- Two blowers push air toward one grille. This piece keeps the streams apart, so that one blower does not blow into the other's outlet, and shields the latches beside them.
- Datum: upper face of the tray's floor z, grille's front face y = 0, middle x; mm.
- Free space: y 1 to 33, under a ceiling at z 34.1. The ceiling's rear edge turns down at y 32 to z 26.3.
- Left stream: from a mouth at y 33.5, x −57.5 to −0.5, 25 high.
- Right stream: from x −0.5 to 58, 25 high.
- Latch parts start at x ±41.8, between z 10 and 21. Their bodies reach back to y 10, and thin legs to y 12.3.
- Air pressure: 250 Pa at most.
- The floor is plain 1 mm steel; 20,000 a year.

Three walls are wanted in a space 32 mm deep, and one blank can give them all. The outer two fold up from the ends of a base plate. The middle one is a flap cut from the plate and folded up at x = 0, beside the edge of the left mouth.

All three stand 30.5 mm high, which covers the 25 mm streams and clears the ceiling by 3.6 mm. The outer vanes run from y 2 to 12, past the latches' bodies. They stand at x −40.5 and 36.5, and shield the latches from the side only. Both streams reach out past x ±57, so air still meets the latches from behind. At 250 Pa it presses on each with about 0.05 N, square to its sideways travel, and cannot open it.

A 3 mm bridge at the rear ties the two halves of the plate. The middle vane therefore ends at y 28.8, 4.7 mm short of the mouth, and a little air can cross there.

At 250 Pa a vane carries about 0.2 N, so 1 mm DC01 is ample. The plate lies flat for spot welding to the floor, and zinc plating follows. Right of the flap's opening a plate that ended at the right vane would be a strip 4.5 mm wide, and a spot in 1 mm sheet wants about 12 mm, so that vane would hang on the 3 mm bridge alone and could rattle. The plate therefore reaches out to x 46 behind the vane, from y 14 to 33, which gives 15 x 19 mm of flat sheet for a spot.

CAD program (FreeCAD, mm):

```python
"""Divider. Three vanes behind the grille: the middle one parts the two blowers' air, the short ones shield the latches."""

import math

import FreeCAD as App
import Part
from FreeCAD import Vector

T, R = 1, 0.5                                   # thickness, inner bend radius
HOOD_L = 33
VANE_XS, VANE_H, SIDE_VANE_L = (-40.5, 36.5), 30.5, 10      # height and length
WELD_X = 46                                     # the plate's reach behind the right vane, for a spot weld

m, (left, right), front, bridge = T / 2, VANE_XS, 2, HOOD_L - 3


def block(xs, ys, zs):
    """A box between two x, two y and two z."""
    size = [b - a for a, b in (xs, ys, zs)]
    return Part.makeBox(*size, Vector(xs[0], ys[0], zs[0]))


def vane(x, side, length):
    """An upright sheet at x, bent at its foot into a flange towards side (1 or -1)."""

    def point(u, z):
        return Vector(x + side * u, front, z)

    def bend_middle(radius):
        d = radius * math.sqrt(0.5)
        return point(m + R - d, T + R - d)

    foot_bottom, foot_top = point(m + R, 0), point(m + R, T)
    outer, inner = point(-m, T + R), point(m, T + R)
    wire = Part.Wire([
        Part.makePolygon([point(3, 0), foot_bottom]),
        Part.Arc(foot_bottom, bend_middle(T + R), outer).toShape(),
        Part.makePolygon([outer, point(-m, VANE_H), point(m, VANE_H), inner]),
        Part.Arc(inner, bend_middle(R), foot_top).toShape(),
        Part.makePolygon([foot_top, point(3, T), point(3, 0)]),
    ]) if False else Part.Wire([
        Part.LineSegment(point(3, 0), foot_bottom).toShape(),
        Part.Arc(foot_bottom, bend_middle(T + R), outer).toShape(),
        Part.LineSegment(outer, point(-m, VANE_H)).toShape(),
        Part.LineSegment(point(-m, VANE_H), point(m, VANE_H)).toShape(),
        Part.LineSegment(point(m, VANE_H), inner).toShape(),
        Part.Arc(inner, bend_middle(R), foot_top).toShape(),
        Part.LineSegment(foot_top, point(3, T)).toShape(),
        Part.LineSegment(point(3, T), point(3, 0)).toShape(),
    ])
    return Part.Face(wire).extrude(Vector(0, length, 0))


plate = block((left + T, right - T), (front, HOOD_L), (0, T))
plate = plate.cut(block((-1, VANE_H + 0.5), (front, bridge), (0, T)))

result = plate.multiFuse([
    block((right - 3, WELD_X), (front + SIDE_VANE_L + 2, HOOD_L), (0, T)),      # 2 clear of the vane in the blank
    vane(left, 1, SIDE_VANE_L),
    vane(right, -1, SIDE_VANE_L),
    vane(0, -1, bridge - 1.2 - front),
]).removeSplitter()
Part.show(result)
```
